This cover closes the rear end of an outdoor robot's body and carries its controls. The body is 404 mm wide. Its end stands upright at y = −386 from the floor's underside, 50 mm above the ground, to about 160 mm, then slopes back at 26° to a flat seat at 219 mm. Measured from the robot's centre, two M4 threads wait under that seat at x = ±120, y = −234, and two M6 threads above the floor at x = ±173, y = −372. The robot's lid, held by six screws in its sides, lies over the seat with its underside at 224 mm; its side flanges are in line with this cover's and begin at y = −268. It must hold a snap-in battery meter with a 56 × 26 mm body, a stop button with a 22 mm neck, and a charging socket with a 22 mm body and two M3 screws 41 mm apart. About 70 m³/h of cooling air leaves through it. Inside, 29 mm behind the upright sheet, a splash guard that reaches 155 mm above the ground keeps rain off the electronics. People push the button hard, and the cover comes off whenever the electronics need repair. We build 100 a year.

One 2 mm 5052 blank, laser cut, bent and powder coated, makes the upright face, the slope, a lip on top and a foot under the floor. Once the lid is off, two screws through the lip and two through the foot release it. The holes are 6.5 mm for M4 and 8 mm for M6, because the three bends between them add up their scatter. The screws therefore need flanged button heads (ISO 7380-2), 9.4 and 13.6 mm across; the M4 heads are 2.2 mm high and fit in the 3 mm between lip and lid.

Flanges 28 mm deep run down both sides, overlap the body with 1 mm of play and stiffen the cover's ends. They stop short of the knee and are mitred there, so that it can be bent last. Behind the button the sheet is held by the bends at knee and lip, 135 mm apart. As a plate resting on these two, it gives about 1.2 mm under a push of 200 N, at about 80 MPa; even doubled at the edge of the hole, that stays below the 190 MPa or so at which 5052-H32 yields.

The fittings sit in a row halfway up the slope, the button in the middle and the others 105 mm to either side. Four round-ended slots of 156 × 29 mm in the upright face give about 174 cm², so the air leaves at about 1.1 m/s.

The model, in CadQuery:

```python
"""Panel."""

import math
import cadquery as cq

SIDES = (-1, 1)  # left, right
HULL_X = 202  # outside of each wall
FLOOR_Z, SEAT_Z = 50, 221  # underside of the body's floor; top of this cover's lip
SLOPE = 26
FACE_Y, KNEE_Z = -390, 162
TAN = math.tan(math.radians(SLOPE))
CREST_Y = -FACE_Y - (SEAT_Z - KNEE_Z) / TAN  # how far from the robot's centre the slope meets the lip
LIP_Y = 224
COVER_T, COVER_BEND, COVER_PLAY = 2, 2, 1
COVER_R = COVER_T + COVER_BEND
COVER_X = HULL_X + COVER_PLAY + COVER_T
LIP_HOLE = 6.5
PANEL_FLANGE, CORNER_GAP = 28, 1
PANEL_FOOT = FLOOR_Z - COVER_T  # its lowest flange lies under the floor
VENT_SIZE, VENT_X, VENT_ZS = (156, 29), 92, (89, 135)
FITTING_UP, FITTING_X = 68, 105  # up the slope from the knee; meter and socket from the middle
METER_BODY = (56, 26)
STOP_HOLE = 22.3
SOCKET_D = 22
SOCKET_SCREW_X = 20.5
TUBE_HOLE_X = 120
TUBE_Y = 234
MID_TUBE_Y = -25
LIP_SCREWS = [(s * TUBE_HOLE_X, -TUBE_Y) for s in SIDES]
TIE_YS = (-372, -250)
SHOE_YS = (MID_TUBE_Y, TUBE_Y)
FLOOR_HOLE = 8
FLOOR_SCREW_X = 173
FLOOR_SCREWS = [(s * FLOOR_SCREW_X, y) for y in TIE_YS + SHOE_YS for s in SIDES]
CLEAR = {3: 3.4, 4: 4.5, 5: 5.5, 6: 6.6, 8: 9}


def folded(radius, thickness, *corners):
    """Section of a bent sheet: corners on one of its faces, the metal on their left; radius is the inner one."""
    points = [cq.Vector(*c) for c in corners]
    ways = [(b - a).normalized() for a, b in zip(points, points[1:])]
    lefts = [cq.Vector(-w.y, w.x) for w in ways]
    pairs = list(zip(lefts[:1] + lefts, lefts + lefts[-1:]))
    other = [p + (a + b) * (thickness / (1 + a.dot(b))) for p, (a, b) in zip(points, pairs)]
    strip = cq.Sketch().polygon([(p.x, p.y) for p in points + other[::-1] + points[:1]])
    for near, far, (a, b) in list(zip(points, other, pairs))[1:-1]:
        inner, outer = (far, near) if a.cross(b).z > 0 else (near, far)
        for corner, r in ((inner, radius), (outer, radius + thickness)):
            strip = strip.reset().vertices(cq.selectors.NearestToPointSelector(corner.toTuple())).fillet(r)
    return strip.reset()


def on_slope(up, depth):
    """(y, z) of a point so far up the panel and below it."""
    a = math.radians(SLOPE)
    return FACE_Y + up * math.cos(a) + depth * math.sin(a), KNEE_Z + up * math.sin(a) - depth * math.cos(a)


PANEL = cq.Plane(
    origin=(0, FACE_Y, KNEE_Z),
    xDir=(1, 0, 0),
    normal=(0, -math.sin(math.radians(SLOPE)), math.cos(math.radians(SLOPE))),
)

flat = COVER_X - COVER_R
knee = COVER_R * math.tan(math.radians(45 - SLOPE / 2)) + CORNER_GAP  # the flanges end so far from the knee
mitre = (PANEL_FLANGE - COVER_R) * math.tan(math.radians(45 - SLOPE / 2))
top = (SEAT_Z - KNEE_Z) / math.sin(math.radians(SLOPE)) - 3  # up the slope, where they end below the lip
bottom = PANEL_FOOT + COVER_R + CORNER_GAP
channel = ((COVER_X, -PANEL_FLANGE), (COVER_X, 0), (-COVER_X, 0), (-COVER_X, -PANEL_FLANGE))

panel = (
    cq.Workplane("YZ")
    .placeSketch(folded(COVER_BEND, COVER_T, (-LIP_Y, SEAT_Z), (-CREST_Y, SEAT_Z), (FACE_Y, KNEE_Z),
                        (FACE_Y, PANEL_FOOT), (FACE_Y + PANEL_FLANGE, PANEL_FOOT)))
    .extrude(flat, both=True)
)
slope_end = cq.Plane(PANEL.toWorldCoords((0, knee, 0)), (1, 0, 0), PANEL.yDir * -1)
panel = panel.union(
    cq.Workplane(slope_end).placeSketch(folded(COVER_BEND, COVER_T, *channel)).extrude(-(top - knee))
)
face_end = cq.Plane((0, FACE_Y, bottom), (1, 0, 0), (0, 0, -1))
panel = panel.union(
    cq.Workplane(face_end).placeSketch(folded(COVER_BEND, COVER_T, *channel)).extrude(-(KNEE_Z - bottom - knee))
)

# mitre at the knee, and room for the lid's flange
corner = on_slope(top, COVER_R)
for x in (-COVER_X, flat):
    trims = (
        cq.Workplane("YZ", origin=(x, 0, 0))
        .polyline([on_slope(knee, COVER_R), on_slope(knee + mitre, PANEL_FLANGE),
                   (FACE_Y + PANEL_FLANGE + 5, KNEE_Z - knee - mitre),
                   (FACE_Y + PANEL_FLANGE, KNEE_Z - knee - mitre), (FACE_Y + COVER_R, KNEE_Z - knee)])
        .close()
        .polyline([corner, (corner[0], corner[1] - 40), (corner[0] + 30, corner[1] - 40), (corner[0] + 30, corner[1])])
        .close()
        .extrude(COVER_R)
    )
    panel = panel.cut(trims)

vents = (
    cq.Workplane("XZ", origin=(0, FACE_Y, 0))
    .pushPoints([(s * VENT_X, z) for s in SIDES for z in VENT_ZS])
    .slot2D(*VENT_SIZE)
    .extrude(-COVER_T)
)
panel = panel.cut(vents)

meter = cq.Sketch().rect(METER_BODY[0] + 0.4, METER_BODY[1] + 0.4).vertices().fillet(1).reset()
panel = panel.cut(
    cq.Workplane(PANEL).placeSketch(meter.moved(cq.Location((-FITTING_X, FITTING_UP, 0)))).extrude(-COVER_T)
)
for places, diameter in (
    ([(0, FITTING_UP)], STOP_HOLE),
    ([(FITTING_X, FITTING_UP)], SOCKET_D + 0.5),
    ([(FITTING_X + s * SOCKET_SCREW_X, FITTING_UP) for s in SIDES], CLEAR[3]),
):
    panel = panel.cut(cq.Workplane(PANEL).pushPoints(places).circle(diameter / 2).extrude(-COVER_T))

for places, z, diameter in ((LIP_SCREWS, SEAT_Z, LIP_HOLE), (FLOOR_SCREWS[:2], FLOOR_Z, FLOOR_HOLE)):  # two screws above, two below
    panel = panel.cut(
        cq.Workplane("XY", origin=(0, 0, z)).pushPoints(places).circle(diameter / 2).extrude(-COVER_T)
    )

result = panel
```
